Background: a powered glove leaves the palm bare and holds the wearer's finger only by its tip. The same piece is what touches the object in a grasp.

- It hangs from a seam plane. Above it is another pocket whose sides reach 3 mm below that plane, 21.8 mm apart inside. That pocket keeps this width for 27 mm from the mouth and narrows to 7 mm at 38 mm.
- The fingertip is up to 18 mm across at the end joint, about 9 mm thick near its tip, and reaches 23.5 mm in.
- In the grasp it presses with about 3 N on a smooth, dry can and needs a friction of 1.
- It must hold on to the fingertip with about 4 N when the drive pushes forward.
- 80 a year.

Two surfaces need grip, so the cloth is faced with silicone on both: outside for the can, inside for the fingertip.

In plan it follows the pocket above, set in by the 1 mm cloth. Inside it is 19.8 mm wide, which takes the 18 mm finger, and outside it is 21.8 mm, which fits between the upper pocket's sides for the seam.

The depth follows the finger: 17.2 mm at the mouth, 10.1 mm at 20 mm and 7.1 mm at 27 mm. The taper keeps the cloth close to the fingertip, so the lining can hold and the wearer feels the object through one layer. It closes at 37 mm, just short of the upper pocket's end.

It is drawn over a pad and trimmed at seam and mouth, since the form curves both ways.

The model, in FreeCAD:

```python
"""Finger pocket, drawn upside down: the seam plane is z = 0, the depth runs to +z, and the mouth is at x = 0."""

import math
import FreeCAD as App
import Part
from FreeCAD import Vector

BODY_W = 20
BODY_H = BODY_W / 2
SKIN = 1  # silicone round the body of the drive, whose tip lies in the pocket above
OUTER_R = BODY_H + SKIN
CLOTH_T = 1
GRIP = 0.1  # the pocket above is this much tighter than the drive on each side
STRIP_W = 2 * (OUTER_R - GRIP)
POCKET_ROOM = 27  # so far from the mouth the pocket above keeps its full width
POCKET_PLAN = [*((x, STRIP_W / 2) for x in (0, 5, 20, POCKET_ROOM)), (31, 9.2), (35, 6.3), (38, 3.6)]
INNER_PLAN = [(min(x, POCKET_PLAN[-1][0] - CLOTH_T), half - CLOTH_T) for x, half in POCKET_PLAN]
FINGER_POCKET = [(*plan, high) for plan, high in zip(INNER_PLAN, (17.2, 15.4, 10.1, 7.1, 5.3, 3.4, 2))]
POCKET_NOSE = 20  # from here on the arches are joined by a smooth loft


def half_ellipse(x, half, leg, rise):
    """The upper half of an ellipse across the pocket, from +y over the top to -y."""
    center = Vector(x, 0, leg)
    top = Vector(x, 0, leg + rise)
    if half >= rise:
        return Part.Ellipse(Vector(x, half, leg), top, center).toShape(0, math.pi)
    return Part.Ellipse(top, Vector(x, -half, leg), center).toShape(-math.pi / 2, math.pi / 2)


def straight_solid(arcs, shoulders, ends, bottom):
    """The part of constant width: a ruled roof on flat walls, closed by a floor and two ends."""
    roof = Part.makeLoft([Part.Wire([arc]) for arc in arcs], False, True)
    first, last = shoulders[0], shoulders[-1]
    near, far = Vector(first.x, first.y, bottom), Vector(last.x, last.y, bottom)
    wall = Part.Face(Part.makePolygon([*shoulders, far, near, first]))
    floor = Part.Face(Part.makePolygon([
        near,
        far,
        Vector(far.x, -far.y, bottom),
        Vector(near.x, -near.y, bottom),
        near,
    ]))
    skin = Part.Compound([
        *roof.Faces,
        wall,
        wall.mirror(Vector(0, 0, 0), Vector(0, 1, 0)),
        floor,
        *(Part.Face(end) for end in ends),
    ])
    skin.sewShape()
    solid = Part.Solid(skin.Shells[0])
    if solid.Volume < 0:
        solid.reverse()
    return solid


def pocket_solid(rows, grow, overrun=0.0, lap=0.0):
    """A pocket's shape, standing on its seam at z = 0: arches that close toward the tip."""
    arches, arcs, shoulders = [], [], []
    bottom = -overrun - lap
    for k, (x, half, high) in enumerate(rows):
        before, after = rows[max(k - 1, 0)], rows[min(k + 1, len(rows) - 1)]
        lean = [math.hypot(1, (after[i] - before[i]) / (after[0] - before[0])) for i in (1, 2)]
        if k == len(rows) - 1:
            x, lean = x + grow, [0.7, 0.5]
        half, high, leg = half + grow * lean[0], high + grow * lean[1], 0.22 * high
        arc = half_ellipse(x, half, leg, high - leg)
        legs = Part.makePolygon([
            Vector(x, -half, leg),
            Vector(x, -half, bottom),
            Vector(x, half, bottom),
            Vector(x, half, leg),
        ])
        arches.append(Part.Wire([arc, *legs.Edges]))
        arcs.append(arc)
        shoulders.append(Vector(x, half, leg))
    nose = [x for x, *_ in rows].index(POCKET_NOSE)
    solid = straight_solid(arcs[:nose + 1], shoulders[:nose + 1], (arches[0], arches[nose]), bottom)
    solid = solid.fuse(Part.makeLoft(arches[nose:], True, False, False, 8))
    if overrun:
        solid = solid.fuse(Part.Face(arches[0]).extrude(Vector(-overrun, 0, 0)))
    return solid.removeSplitter()


rows = FINGER_POCKET
lap = 1.0  # both shapes reach below the seam, where the outside is trimmed flat

outside, room = pocket_solid(rows, CLOTH_T, 0, lap), pocket_solid(rows, 0, 1, lap)
below_seam = Part.makeBox(50, 40, 5, Vector(-5, -20, -5))
shell = outside.cut(below_seam).cut(room).removeSplitter()

result = shell
Part.show(result)
```
